Design the right-hand door of an electrical cabinet in the end of a works cart. It closes flush with a 2 mm frame.

Datum: the hinge axis at mid-height. The hinge is an upright 8 mm rod, 16 behind the frame's front. The opening's edge is 17 to the right of it, the neighbouring panel's edge is 360.5 to the left, and the opening's top and bottom are at ±136. The hinge's fixed lugs begin at ±134.8, with a 1.6 mm washer to go between.

A flat handle lock fits 321 left of the axis and 28 up, with a 22 mm barrel and an M4 screw 56 lower. A sealing rim, 324 x 248 and centred 186 left of the axis, will be welded inside; its edge must end 26 behind the front, where it meets a foam gasket.

The door is opened by hand to about 90°, outdoors in rain at times. 120 a year.

Flat sheet would drum and give the hinge nothing to hold, so the door is a shallow pan: 2 mm DC01, laser cut and folded on four sides, 371.5 x 266 and 26 deep. That leaves 3 mm to the frame and to the neighbouring panel.

The top and bottom flanges carry the hinge. An 8.4 mm hole in each takes the rod, 14 mm in from the door's edge and 16 behind its face. With the axis there, the edge swings in behind the frame and the door opens a little past 90°.

Rain is kept out by the inner rim on its gasket, not by the pan. The flanges can therefore stop 5 mm short of each corner and stay unwelded, and the hinge holes lie outside the sealed room.

The lock needs a 22.3 mm hole and one of 4.5 mm below it. Both open inside the rim, where its gasket can't stop the rain, so the lock must be bedded on sealant around both holes. The pan is powder coated once the rim is in.

CAD program (CadQuery, mm):

```python
"""Door. The origin is the middle of its face, with y up and z outward; the hinge axis stands at x = 171.75, z = -16."""

import cadquery as cq

SHEET, SHEET_R = 2, 2
CABINET_W = 800
CABINET_H = 320
CABINET_Z = 277
BORDER = 24
LEAF_GAP = 3
LEAF_W, LEAF_H = (CABINET_W - 2 * BORDER - 3 * LEAF_GAP) / 2, CABINET_H - 2 * BORDER - 2 * LEAF_GAP
LEAF_X = (LEAF_W + LEAF_GAP) / 2
LEAF_D = 26
HINGE_IN = 14
HINGE_BACK = 16
HINGE_X = LEAF_X + LEAF_W / 2 - HINGE_IN
HINGE_HOLE = 8.4
PANEL_HOLE = 22
LATCH = (38, 305)
LATCH_SCREW = 56
CLEAR = {3: 3.4, 4: 4.5, 5: 5.5, 6: 6.6, 8: 9, 10: 11, 12: 13.5, 16: 17.5, 20: 22}


def channel(plane, width, depth):
    """The section of a U of cabinet sheet, from its outside sizes."""
    side, outer = width / 2, SHEET_R + SHEET
    return (
        cq.Workplane(plane)
        .moveTo(-side, -depth)
        .lineTo(-side, -outer)
        .tangentArcPoint((outer, outer))
        .lineTo(side - outer, 0)
        .tangentArcPoint((outer, -outer))
        .lineTo(side, -depth)
        .lineTo(side - SHEET, -depth)
        .lineTo(side - SHEET, -outer)
        .tangentArcPoint((-SHEET_R, SHEET_R))
        .lineTo(outer - side, -SHEET)
        .tangentArcPoint((-SHEET_R, -SHEET_R))
        .lineTo(SHEET - side, -depth)
        .close()
    )


def shifted(places, by):
    return [(x + by[0], y + by[1]) for x, y in places]


LEAF_CORNER = SHEET_R + SHEET + 1
DOOR_MID = (-LEAF_X, -CABINET_Z)
DOOR_HOLES = [(shifted([LATCH], DOOR_MID), PANEL_HOLE + 0.3), (shifted([(LATCH[0], LATCH[1] - LATCH_SCREW)], DOOR_MID), CLEAR[4])]


def leaf(cutouts, hinge_side):
    """A pan with its face on z = 0 and four flanges turned back."""
    pan = channel("XZ", LEAF_W, LEAF_D).extrude(LEAF_H / 2 - LEAF_CORNER, both=True)
    pan = pan.union(channel("YZ", LEAF_H, LEAF_D).extrude(LEAF_W / 2 - LEAF_CORNER, both=True))
    for places, d in cutouts:
        pan = pan.cut(cq.Workplane("XY").pushPoints(places).circle(d / 2).extrude(LEAF_D, both=True))
    hinge = (
        cq.Workplane("XZ")
        .center(hinge_side * (HINGE_X - LEAF_X), -HINGE_BACK)
        .circle(HINGE_HOLE / 2)
        .extrude(LEAF_H, both=True)
    )
    return pan.cut(hinge)


result = leaf(DOOR_HOLES, 1)
```
